Three motor leads, each 3 mm thick and lying side by side at 3.1 mm pitch, run along the flat face of a quadcopter arm and need protection from knocks and propeller wash. Measured from the arm's pivot, the stretch to cover goes from 54 to 152 mm. On half of the arms that face is an open truss, with bonding lands 2 mm wide, centred 5.5 mm either side of the middle, along the first 12 mm and the last 6 mm. When the arms are folded another arm crosses at 20 mm, with the same leads on it, so stay within 9 mm of the face. The cover carries no load but its own and the leads' weight. 1,200 a year.

A plain channel does this job, open toward the arm so that it goes on after the leads are laid. It is 98 mm long, the whole stretch. Inside it is 9.5 mm wide and 3.3 mm high, which leaves the three leads a little room without letting them cross.

The walls are 0.9 mm, enough for a piece that carries only leads. Toward the arm the sides widen to feet 1.5 mm wide, from 4.75 to 6.25 mm off the middle. They fall within the lands at 4.5 to 6.5 mm, so the same cover bonds to a truss or to a smooth face. The outside corners are rounded, and it stands 4.2 mm high, so two crossed covers still keep 11.6 mm between them.

I print it in PA12 powder. The section is constant and would suit extrusion, but 98 mm x 1,200 is under 120 m a year, too little to pay for a die.

The model, in CadQuery:

```python
"""Wire cover. x runs outward along the arm from the cover's inner end, which lies 54 mm from the pivot; z = 0 is the arm's face."""

import cadquery as cq

LEAD_D, LEAD_PITCH = 3, 3.1  # 16 AWG motor leads
COVER_S, COVER_WALL = (54, 152), 0.9

LEADS_W = 3 * LEAD_PITCH + 0.2

length, w, h = COVER_S[1] - COVER_S[0], LEADS_W / 2, LEAD_D + 0.3

cover = (
    cq.Workplane("YZ")
    .polyline([
        (-w - COVER_WALL - 0.6, 0),
        (w + COVER_WALL + 0.6, 0),
        (w + COVER_WALL, h + COVER_WALL),
        (-w - COVER_WALL, h + COVER_WALL),
    ])
    .close()
    .extrude(length)
    .edges("|X and >Z")
    .fillet(1.6)
)
channel = (
    cq.Workplane("YZ")
    .center(0, h / 2)
    .rect(2 * w, h)
    .extrude(length)
    .edges("|X and >Z")
    .fillet(0.8)
)

result = cover.cut(channel)
```
